- Closes an underwater thruster's can and carries its motor. Distances are from the can's mouth, outward positive.
- Can: bore 73.5 mm to −8, then a 72.5 mm seal bore from −9.5 to −17, then 72. Three M3 screws come through its rim at −3.5.
- Stator 60 mm across, from −26 to −6. A rear bearing plate seats at −33, with three M2.5 screws on a 65 mm circle.
- A 10 mm shaft runs in a 22 × 6 mm ball bearing at 34 and two 22 × 7 mm seals ending at 68.
- A propeller duct with a 26.1 mm bore sits from 52 to 68, its set screws at 55.5. The propeller's washer begins at 72.4.
- The motor's cable must not be twisted in fitting.
- Thrust 80 N either way; sea pressure 10 bar. 480 a year.

Stator, bearing and seals must share one axis, so a single turned piece holds them all. Aluminium 6061-T6 is light and leads the stator's heat out to the wet cone. It is anodised and painted against sea water.

A screwed-in cone would wind up the cable, so this one pushes straight in. The O-ring's free diameter is 73 mm; it clears the 73.5 mm mouth and its screw holes, and is squeezed only in the 72.5 mm bore. Three M3 screws act as pegs, each with 27 N of reverse thrust. Sea pressure presses the 76 mm shoulder onto the rim with 4.1 kN.

The stator seat is 59.91 mm, a press fit, inside a 70 mm barrel; the 5 mm wall has room for the M2.5 threads.

Outside, a hollow curve runs down from 76 to 28 mm. A 26 mm neck takes the duct against a shoulder at 52, with a groove where its set screws bite.

CAD program (FreeCAD, mm):

```python
"""Tail cone."""

import math
import FreeCAD as App
import Part
from FreeCAD import Vector

CAN_D = 76
Z = Vector(0, 0, 1)
PITCH = {2.5: 0.45, 3: 0.5}


def polar(r, a, z=0):
    return Vector(r * math.cos(math.radians(a)), r * math.sin(math.radians(a)), z)


def tap_drill(d):
    return round(d - PITCH[d] + 0.001, 2 if d < 3 else 1)


def drill(at, into, d, depth, tap):
    """The cutters of a threaded hole, from 1 mm outside the piece. A blind thread ends in a short run of the tap drill."""
    start = at - into
    return [Part.makeCylinder(d / 2, tap + 1, start, into),
            Part.makeCylinder(tap_drill(d) / 2, depth + 1, start, into)]


GLAND_DEPTH = 1.25
GLAND_WIDTH = 2


def groove(d, z):
    """An O-ring groove centred on z."""
    root = round(d * 2) / 2 - 2 * GLAND_DEPTH
    a, b = z - GLAND_WIDTH / 2, z + GLAND_WIDTH / 2
    return [(d, a), (root, a), (root, b), (d, b)]


def points(section):
    """The corners (diameter, z) of a section as points on the XZ plane."""
    return [Vector(d / 2, 0, z) for d, z in section]


CAN_MOUTH = 73.5
CAN_SEAL = 72.5
CAN_RIM = 7
CAN_RING_AT = -12
CAN_SEAL_END = -17
CAN_PEGS = (60, 180, 300)
STATOR_D = 60
STATOR_AT = -26
STACK = 20
STATOR_SEAT = STATOR_D - 0.09
SEAT_6900 = 21.99
PLATE_AT, FRONT_BEARING_AT, NECK_END, DUCT_SEAT = -33, 34, 68, 52
PLATE_SCREWS = (65, 3)
DUCT_SCREW_Z = DUCT_SEAT + 3.5
FLARE_R = 55

# Outside of the can end, rising, with its chamfers
rim = points([
    (70 - 1, PLATE_AT), (70, PLATE_AT + 0.5),
    (70, CAN_SEAL_END + 1),
    (CAN_SEAL - 0.1 - 1, CAN_SEAL_END + 1), (CAN_SEAL - 0.1, CAN_SEAL_END + 1.5),
    *groove(CAN_SEAL - 0.1, CAN_RING_AT),
    (CAN_SEAL - 0.1, -CAN_RIM),
    (CAN_MOUTH - 0.1 - 0.6, -CAN_RIM), (CAN_MOUTH - 0.1, -CAN_RIM + 0.3),
    (CAN_MOUTH - 0.1, 0),
    (CAN_D - 0.6, 0), (CAN_D, 0.3),
    (CAN_D, 3),
])

# Neck, then down the bore to the plate
neck = points([
    (28, 34), (28, DUCT_SEAT), (26, DUCT_SEAT),
    (26, DUCT_SCREW_Z - 1.75), (25, DUCT_SCREW_Z - 1.75),
    (25, DUCT_SCREW_Z + 1.75), (26, DUCT_SCREW_Z + 1.75),
    (26, NECK_END - 0.5), (26 - 1, NECK_END),
    (22 + 1, NECK_END), (22, NECK_END - 0.5),
    (22, NECK_END - 14), (18, NECK_END - 14),
    (18, FRONT_BEARING_AT + 6), (SEAT_6900, FRONT_BEARING_AT + 6),
    (SEAT_6900, FRONT_BEARING_AT - 1), (23, FRONT_BEARING_AT - 3),
    (23, 18), (57, 0),
    (57, STATOR_AT + STACK), (STATOR_SEAT, STATOR_AT + STACK),
    (STATOR_SEAT, PLATE_AT + 0.5), (STATOR_SEAT + 1, PLATE_AT),
])

# Hollow flare between them
chord = neck[0] - rim[-1]
sagitta = FLARE_R - math.sqrt(FLARE_R ** 2 - (chord.Length / 2) ** 2)
inward = Vector(-chord.z, 0, chord.x).normalize()
middle = (rim[-1] + neck[0]) * 0.5 + inward * sagitta
flare = Part.Arc(rim[-1], middle, neck[0]).toShape()

half_section = Part.Wire(Part.makePolygon(rim).Edges + [flare] + Part.makePolygon(neck + rim[:1]).Edges)
piece = Part.Face(half_section).revolve(Vector(0, 0, 0), Z, 360)

holes = []
pcd, count = PLATE_SCREWS
for k in range(count):
    holes += drill(polar(pcd / 2, 360 / count * (k + 0.5), PLATE_AT), Z, 2.5, 8, tap=6)
for a in CAN_PEGS:
    holes += drill(polar((CAN_MOUTH - 0.1) / 2, a, -CAN_RIM / 2), polar(-1, a), 3, 6.5, tap=5)

result = piece.cut(Part.makeCompound(holes[0::2])).cut(Part.makeCompound(holes[1::2]))
Part.show(result)
```
